The upper case of a 750 N rod actuator holds the drive and seals it against pressure washing. Datum: rod axis at the front face; x toward the motor, y rearward, z up.

- Cover joint at z -17.5, sealed all round, with a cover tongue 2.75 mm inside the long edges and M3 screws, each with a bonded sealing washer under its head, at (-12, 7.5), (26.5, 7.5), (55, 71), (55, 199), (-12, 199), (-12, 70) and (-12, 135).
- Rod bearing: 24.9 mm body, 27 mm flange seated at y 0.7, snap barb at y 17.15.
- A 26 mm nut travels along the axis.
- Motor: 36 mm diameter at x 37.6, y 116 to 173. The gearbox behind it reaches z ±21 and bears on the back wall at y 199.5.
- Rear adapter: shoulder at y 203.3, 10 mm stub with an O-ring at y 201.5, 3 mm pin at x 7.5 standing 2 mm proud. An M4 screw at x 41, with a bonded sealing washer too, also holds the gearbox.
- Circuit board: upper face at z -20.2, M3 at (17.5, 32) and (17.5, 84).
- Thrust, 2,250 N at a stall, squeezes the back wall between gearbox and adapter.
- Section at most 90 x 60 mm. 4,000 a year.

A closed box with many bosses, made 4,000 times a year, is a die casting: A380 with 2.5 mm side walls. The nose is 5 mm thick to hold the bearing's outer seal, the back 4 mm because it is clamped under thrust. Draft is 1.2° outside and 1.6° inside.

The plan is 204 x 77 mm, narrowing to 48 at the nose, where no motor lies. The room is open at the joint, so the gearbox is laid in from below.

The joint is milled flat, and a groove 2 mm wide and 2.2 mm deep is cut round the rim for the seal; along the side walls the cover's tongue closes its inner side. The screw holes lie inside the groove. The two bosses in the long wall are cut back between 6.5 and 28.5 mm above the joint, where the nut passes.

A rib at y 14 forms a saddle behind which the rod bearing snaps. Its 25 mm bore, the nose's seat and the holes in the back are machined. Two long bosses hang from the roof to carry the board. Grey powder coat covers the outside.

The part in FreeCAD (millimetres):

```python
"""Case shell. X and Y are as in the brief, but z = 0 lies on the cover joint, 17.5 mm below the rod axis."""

import math

import FreeCAD as App
import Part
from FreeCAD import Vector

DRAFT_OUT = 1.2
DRAFT_IN = 1.6
CLEAR = {3: 3.4, 4: 4.5, 5: 5.5, 6: 6.6}
PITCH = {3: 0.5, 4: 0.7, 5: 0.8, 6: 1}
SMALL_HEIGHT = 26.5
CASE_L, CASE_H, CASE_LEFT, CASE_RIGHT, NOSE_RIGHT, SLANT_L, CASE_R, SEAM_H = 204, 52, -17, 60, 31, 69, 4, 9
CASE_WALL, NOSE_WALL, BACK_WALL = 2.5, 5, 4
AXIS_H = SMALL_HEIGHT - SEAM_H
LUGS, LUG_H, LUG_X = [(-12, 70), (-12, 135)], 6.5, -13.6  # the left wall's bosses, cut back where the nut passes
NOSE_SCREWS = [(-12, 7.5), (26.5, 7.5)]
CASE_SCREWS = [*NOSE_SCREWS, (55, 71), (55, 199), (-12, 199), *LUGS]
BOARD_SCREWS = [(17.5, 32), (17.5, 84)]
BOSS_R = 3.2
CASE_TAP = 7.5
GROOVE_INSET = 1.8
GROOVE_W = 2
GROOVE_DEPTH = 2.2
SADDLE_Y, SADDLE_T, NOSE_SPOT, BACK_SPOT = 14, 2.5, 0.7, CASE_L - 0.7
SMALL_ROD_D = 20
COLLAR_D = 25
COLLAR_FLANGE_D = 27
ADAPTER_STUB_D = 10
BACK_SCREW_X = 41
CLOCK_PIN_X = 7.5
CLOCK_PIN_D = 3
CLOCK_PIN_OUT = 2
BOARD_TOP = 6.3 - SEAM_H
LEAN = math.atan((CASE_RIGHT - NOSE_RIGHT) / SLANT_L)
UP, TO_BACK, TO_NOSE = Vector(0, 0, 1), Vector(0, 1, 0), Vector(0, -1, 0)


def outline(corners, inset=0, z=0):
    """The closed wire at height z round corners (x, y, radius), counter-clockwise.

    Tangent lines join the arcs. A negative radius goes round a boss that stands into the outline.
    """
    arcs = [(Vector(x, y, z), r - inset) for x, y, r in corners]
    following = arcs[1:] + arcs[:1]
    normals = []  # outward, on the line from each arc to the next
    for (c1, r1), (c2, r2) in zip(arcs, following):
        run = c2 - c1
        along = (r1 - r2) / run.Length
        rest = 1 - along * along
        across = math.sqrt(rest) if rest > 1e-9 else 0  # 0 where the arcs touch
        run.normalize()
        normals.append(run * along + Vector(run.y, -run.x, 0) * across)
    edges = []
    for i, (c, r) in enumerate(arcs):
        n1, n2 = normals[i - 1], normals[i]
        chord = n2 - n1
        middle = Vector(chord.y, -chord.x, 0).normalize() * abs(r)
        end = c + n2 * r
        edges.append(Part.Arc(c + n1 * r, c + middle, end).toShape())
        c2, r2 = following[i]
        start = c2 + n2 * r2
        if (start - end).Length > 1e-6:
            edges.append(Part.LineSegment(end, start).toShape())
    return Part.Wire(edges)


def drafted(corners, z0, z1, draft, edge=0):
    """A prism on corners from z0 to z1 that narrows by draft; edge rounds its far end."""
    inset = abs(z1 - z0) * math.tan(math.radians(draft))
    prism = Part.makeLoft([outline(corners, 0, z0), outline(corners, inset, z1)], True, True)
    if edge:
        prism = prism.makeFillet(edge, [e for e in prism.Edges if abs(e.CenterOfMass.z - z1) < 1e-4])
    return prism


def bore(d, depth, mouth, way, chamfer=0):
    """A hole from mouth along way, with a lead-in at its mouth."""
    hole = Part.makeCylinder(d / 2, depth, mouth, way)
    if chamfer:
        hole = hole.fuse(Part.makeCone(d / 2 + chamfer, d / 2, chamfer, mouth, way)).removeSplitter()
    return hole


def drill_depth(size, depth):
    return depth + 2 * PITCH[size]


def tapped(size, depth, mouth):
    """A blind tapped hole up from mouth: the thread at its major diameter over the core hole."""
    r, core, deep = size / 2, (size - PITCH[size]) / 2, drill_depth(size, depth)
    thread = Part.makeCylinder(r, depth, mouth, UP)
    drilled = Part.makeCylinder(core, deep, mouth, UP)
    point = Part.makeCone(core, 0, core * math.tan(math.radians(20)), mouth + UP * deep, UP)
    return thread.multiFuse([drilled, point]).removeSplitter()


def slant_x(inset, y):
    """The x at y of a line that runs inset from the outside of the slanting wall."""
    return NOSE_RIGHT - inset / math.cos(LEAN) + y * math.tan(LEAN)


def case_outline():
    r = CASE_R
    left, right, front, rear = CASE_LEFT + r, CASE_RIGHT - r, r, CASE_L - r
    return [
        (left, front, r),
        (slant_x(r, front), front, r),
        (right, (right - slant_x(r, 0)) / math.tan(LEAN), r),
        (right, rear, r),
        (left, rear, r),
    ]


def case_room():
    """The room at the seam, less the bosses in its walls."""
    r = 1.8
    reach = BOSS_R + r
    left, right = CASE_LEFT + CASE_WALL + r, CASE_RIGHT - CASE_WALL - r
    front, rear = NOSE_WALL + r, CASE_L - BACK_WALL - r
    (nose_l, nose_r, knee, back_r, back_l, lug_1, lug_2) = CASE_SCREWS

    # from a boss to the corners beside it, along the side walls and the back wall
    side_r = math.sqrt(reach**2 - (right - knee[0])**2)
    side_l = math.sqrt(reach**2 - (left - lug_1[0])**2)
    back = math.sqrt(reach**2 - (rear - back_r[1])**2)

    # the corner between the slanting wall and the boss at its end
    off = (knee[0] - slant_x(CASE_WALL + r, knee[1])) * math.cos(LEAN)
    along = math.sqrt(reach**2 - off**2)
    slant_end = (
        knee[0] - off * math.cos(LEAN) - along * math.sin(LEAN),
        knee[1] + off * math.sin(LEAN) - along * math.cos(LEAN),
    )
    nose_top = nose_r[1] + reach

    return [
        (nose_l[0] + reach, front, r),
        (nose_r[0] - reach, front, r),
        (*nose_r, -BOSS_R),
        (slant_x(CASE_WALL + r, nose_top), nose_top, r),
        (*slant_end, r),
        (*knee, -BOSS_R),
        (right, knee[1] + side_r, r),
        (right, back_r[1] - side_r, r),
        (*back_r, -BOSS_R),
        (back_r[0] - back, rear, r),
        (back_l[0] + back, rear, r),
        (*back_l, -BOSS_R),
        (left, back_l[1] - side_l, r),
        (left, lug_2[1] + side_l, r),
        (*lug_2, -BOSS_R),
        (left, lug_2[1] - side_l, r),
        (left, lug_1[1] + side_l, r),
        (*lug_1, -BOSS_R),
        (left, lug_1[1] - side_l, r),
        (left, nose_l[1] + reach, r),
        (*nose_l, -BOSS_R),
    ]


def seal_outline(width):
    outer = Part.Face(outline(case_outline(), GROOVE_INSET - width / 2))
    inner = Part.Face(outline(case_outline(), GROOVE_INSET + width / 2))
    return outer.cut(inner)


top = CASE_H - SEAM_H
roof = top - CASE_WALL

part = drafted(case_outline(), 0, top, DRAFT_OUT, 1.5)
part = part.cut(drafted(case_room(), 0, roof, DRAFT_IN, 0.6))

post_r = BOSS_R - 0.3
post_h = roof - BOARD_TOP
for x, y in BOARD_SCREWS:
    post = Part.makeCone(post_r, post_r + post_h * math.tan(math.radians(DRAFT_IN)), post_h, Vector(x, y, BOARD_TOP))
    part = part.fuse(post)
part = part.removeSplitter()

# the saddle that the collar snaps behind
sections = []
for z in (roof, AXIS_H - 1):
    inset = (roof - z) * math.tan(math.radians(DRAFT_OUT))
    x0, x1 = CASE_LEFT + 1.5 + inset, COLLAR_D / 2 + 3.5 - inset
    y0, y1 = SADDLE_Y - 0.5 + inset, SADDLE_Y + SADDLE_T + 0.5 - inset
    sections.append(Part.makePolygon([Vector(x0, y0, z), Vector(x1, y0, z), Vector(x1, y1, z), Vector(x0, y1, z), Vector(x0, y0, z)]))
rib = Part.makeLoft(sections, True, True)
r = COLLAR_D / 2
arch = Part.Arc(Vector(r, 0, AXIS_H), Vector(0, 0, AXIS_H + r), Vector(-r, 0, AXIS_H)).toShape()
legs = [Vector(-r, 0, AXIS_H), Vector(-r, 0, AXIS_H - 10), Vector(r, 0, AXIS_H - 10), Vector(r, 0, AXIS_H)]
sides = [Part.LineSegment(a, b).toShape() for a, b in zip(legs, legs[1:])]
rib = rib.cut(Part.Face(Part.Wire([arch, *sides])).extrude(Vector(0, 30, 0)))

cuts = [seal_outline(GROOVE_W).extrude(Vector(0, 0, GROOVE_DEPTH))]
for x, y in LUGS:
    cuts.append(Part.makeBox(10, 16, 2 * (AXIS_H - LUG_H), Vector(LUG_X, y - 8, LUG_H)))
for x, y, way, spot, d, deep in (
    (0, NOSE_SPOT, TO_BACK, COLLAR_FLANGE_D + 0.5, COLLAR_D, SADDLE_Y),
    (0, BACK_SPOT, TO_NOSE, SMALL_ROD_D + 1, ADAPTER_STUB_D, BACK_WALL + 1),
    (BACK_SCREW_X, BACK_SPOT, TO_NOSE, 9, CLEAR[4], BACK_WALL + 1),
):
    mouth = Vector(x, y, AXIS_H)
    cuts.append(Part.makeCylinder(spot / 2, 2, mouth, way * -1))
    cuts.append(bore(d, deep, mouth, way, 0.3 if d > 5 else 0))
cuts.append(bore(CLOCK_PIN_D + 0.1, CLOCK_PIN_OUT + 0.3, Vector(CLOCK_PIN_X, BACK_SPOT, AXIS_H), TO_NOSE))
for x, y in CASE_SCREWS:
    cuts.append(tapped(3, CASE_TAP, Vector(x, y, 0)))
for x, y in BOARD_SCREWS:
    cuts.append(tapped(3, 7.5, Vector(x, y, BOARD_TOP)))
for tool in cuts:
    part = part.cut(tool)

result = part.fuse(rib).removeSplitter()
Part.show(result)
```
